Inside a hand-sized gearbox, one double gear passes the drive between two nylon gears that share an axis. It turns freely on a fixed 2 mm steel pin, in grease, at about 440 rpm.

Take the pin as the z axis, with z = 0 at the motor shaft's height. The other axis is parallel, 11.25 mm away. All teeth are module 0.5 at 20 degrees. The driver there has 16 teeth, profile shift +0.3, from z = 0.7 to 5.05. The driven wheel has 31 teeth, shift -0.3, from z = 5.2 to 7.7.

On the pin, the gear below ends at z = 2.85 and the cover's boss begins at 7.85. The motor's pinion, 2.6 mm in tip radius, lies crosswise at z = 0 and comes within 4.85 mm of the pin. Case bosses leave a radius of 8.3 mm. Stall puts 0.035 N m through the piece. We need 4,000 a year.

The centre distance fixes the teeth: 45 in each pair, so 29 on the wheel and 14 on the pinion. Both mates are nylon, so this gear is acetal, which runs well against it. It is moulded in one piece.

The wheel is 1.8 mm thick, from z = 3 to 4.8. That leaves 0.4 mm over the motor's pinion and 0.4 mm under the 31-tooth wheel. Its tip radius is 7.7 mm, inside the bosses.

The pinion runs on to z = 7.7, along the full face of its mate. At stall it carries 0.035 / 0.0035 = 10 N; over 2.5 mm, with a form factor of 0.3, that is 27 MPa. A shift of +0.3 thickens its teeth, and the wheel has -0.3 to match its driver.

End play is 0.15 mm at each end. The bore is 2.1 mm, for grease, and chamfered at both ends so that it drops onto the pin.

The model, in CadQuery:

```python
"""Third gear."""

import math
import cadquery as cq

PIN_D = 2
LEAD_IN = 0.3
GEAR_PLAY = 0.1
MODULE, PRESSURE, SHIFT, ADDENDUM, DEDENDUM, BACKLASH = 0.5, 20, 0.3, 1, 1.25, 0.1
LONG_ADDENDUM, LONG_DEDENDUM = 1.15, 1.4  # the wheels' tips and their pinions' roots: the contact ratio stays over 1.15 with all play taken up
THIRD_T = 29
THIRD_PINION_T = 14
THIRD_Z = (3, 4.8, 7.7)


def polar(r, degrees):
    return r * math.cos(math.radians(degrees)), r * math.sin(math.radians(degrees))


def level(z):
    return cq.Workplane("XY", origin=(0, 0, z))


def gear(plane, teeth, shift, on_pin=False, addendum=ADDENDUM, dedendum=DEDENDUM):
    """An involute outline with a tooth on +x; on the pin, with a gap on -x."""
    r, alpha = MODULE * teeth / 2, math.radians(PRESSURE)
    base, tip, root = r * math.cos(alpha), r + MODULE * (addendum + shift), r - MODULE * (dedendum - shift)
    involute = lambda radius: math.tan(a := math.acos(min(base / radius, 1))) - a
    thick = MODULE * (math.pi / 2 + 2 * shift * math.tan(alpha)) - BACKLASH / 2
    half = lambda radius: math.degrees(thick / (2 * r) + involute(r) - involute(radius))
    start = max(base, root)
    middle = start + 0.4 * (tip - start)
    first = on_pin * (teeth + 1) / 2 * 360 / teeth
    outline = plane.moveTo(*polar(root, first - half(start)))
    for k in range(teeth):
        at = first + k * 360 / teeth
        if start > root:
            outline = outline.lineTo(*polar(start, at - half(start)))
        outline = (
            outline.threePointArc(polar(middle, at - half(middle)), polar(tip, at - half(tip)))
            .lineTo(*polar(tip, at + half(tip)))
            .threePointArc(polar(middle, at + half(middle)), polar(start, at + half(start)))
        )
        if start > root:
            outline = outline.lineTo(*polar(root, at + half(start)))
        outline = outline.lineTo(*polar(root, at + 360 / teeth - half(start)))
    return outline.close()


wheel_teeth = THIRD_T
pinion_teeth = THIRD_PINION_T
heights = THIRD_Z
bore = PIN_D + GEAR_PLAY
on_pin = True

low, middle, top = heights
wheel = gear(level(low), wheel_teeth, -SHIFT, on_pin, LONG_ADDENDUM).extrude(middle - low)
pinion = gear(level(middle), pinion_teeth, SHIFT, on_pin, dedendum=LONG_DEDENDUM).extrude(top - middle)

# The chamfers at the mouths of the bore
mouths = cq.selectors.BoxSelector((-bore / 2, -bore / 2, low - 1), (bore / 2, bore / 2, top + 1))

result = (
    wheel.union(pinion)
    .cut(level(low).circle(bore / 2).extrude(top - low))
    .faces("<Z or >Z")
    .edges(mouths)
    .chamfer(LEAD_IN)
)
```
